This stud stands on a magnetic base and carries the ball on which a gauge arm pivots.

Requirements, with heights from the base's top face:
- Below: an M8 x 1.25 thread in cast aluminium, 10 mm deep; a magnet turns just beneath it.
- Above: a 17 mm ball with its centre at 22.5 mm. The ball has a flat 10.5 mm across, 6.7 mm below its centre, and an M6 hole with 9.5 mm of thread.
- The arm's socket, 28 mm in diameter, swings down until its axis is level. Its slot for the stud is 13 mm wide.
- Bending: 3.9 N m from the loaded arm.
- Both threads are secured with thread locker; the ball is tightened at 10 N m while held by a key.
- Exposed to coolant.
- Quantity: 4,000 a year.

Tightening the ball at 10 N m decides the material. The thinnest section is the M6 thread's relief, 4.6 mm across. The torque pulls it with about 10,000/(0.2 x 6) = 8,300 N, or 500 MPa. About half the torque also twists it, at 16 x 5000/(π x 4.6³) = 262 MPa. Together that is √(500² + 3 x 262²) = 675 MPa, so I choose 42CrMo4, quenched and tempered, which yields at about 750. That leaves only a tenth, so the ball must not be tightened harder. Bending of 3.9 N m asks less: without help from the shoulder the relief would see 32 x 3900/(π x 4.6³) = 408 MPa, and the tightened shoulder stays shut and carries most of it. In bending, the M8 relief, 6.25 mm, sees 163 MPa.

The stud is turned from 19 mm hexagon bar, so the spanner flats need no milling, and then blackened. A round seat 18.5 mm across spreads the load on the base.

The neck is 10.5 mm thick, the full width of the ball's flat, and leaves 1.25 mm at each side in the slot. Above the hexagon a cone runs in to the neck and ends at 7.5 mm. The level socket's underside is at 22.5 - 14 = 8.5 mm, so it clears by 1 mm. The lower thread is 10 mm long and stays out of the magnet's bore.

CAD program (OpenSCAD, mm):

```openscad
// Base stud.

$fn = 96;

PITCH = [[3, 0.5], [4, 0.7], [5, 0.8], [6, 1], [8, 1.25]];  // ISO coarse threads
BASE_H = 55;
LOWER_BALL = 17;
LOWER_NECK = 10.5;
LOWER_THREAD = 6;
LOWER_SPIGOT = 8;
BALL_Z = 77.5;
HEX = 19;
HEX_H = 4;
SEAT_D = 18.5;
SEAT_H = 1;
CONE_D = 23;
CONE_H = 7.5;
BASE_THREAD = 8;
BASE_THREAD_L = 10;
// a thread relief's width and depth, in pitches
RELIEF = 1.6;
THREAD_DEEP = 0.7;

// An outline of (radius, z), revolved about Z.
module turned(points) {
    rotate_extrude() polygon(points);
}

// From a joint ball's centre to the flat that its stud bears on.
function flat_z(ball, neck) = sqrt(pow(ball, 2) - pow(neck, 2)) / 2;

function neck_top() = BALL_Z - BASE_H - flat_z(LOWER_BALL, LOWER_NECK);

function reversed(points) = [for (i = [len(points) - 1 : -1 : 0]) points[i]];

// Outline of a thread from a shoulder at z = start to its tip at z = end, with relief and chamfer.
function threaded_end(d, start, end) =
    let (way = end > start ? 1 : -1,
         pitch = lookup(d, PITCH),
         root = d / 2 - THREAD_DEEP * pitch)
    [
        [root, start],
        [root, start + way * RELIEF * pitch],
        [d / 2, start + way * RELIEF * pitch],
        [d / 2, end - way * THREAD_DEEP * pitch],
        [root, end],
        [0, end]
    ];

top = neck_top();

module stud() {
    turned(concat(
        reversed(threaded_end(BASE_THREAD, 0, -BASE_THREAD_L)),
        [
            [SEAT_D / 2, 0],
            [SEAT_D / 2, SEAT_H],
            [CONE_D / 2, SEAT_H],
            [CONE_D / 2, HEX_H],
            [LOWER_NECK / 2, CONE_H],
            [LOWER_NECK / 2, top]
        ],
        threaded_end(LOWER_THREAD, top, top + LOWER_SPIGOT)
    ));
}

module hexagon() {
    cylinder(h = 2 * BASE_H, d = HEX / cos(30), center = true, $fn = 6);
}

intersection() {
    stud();
    hexagon();
}
```
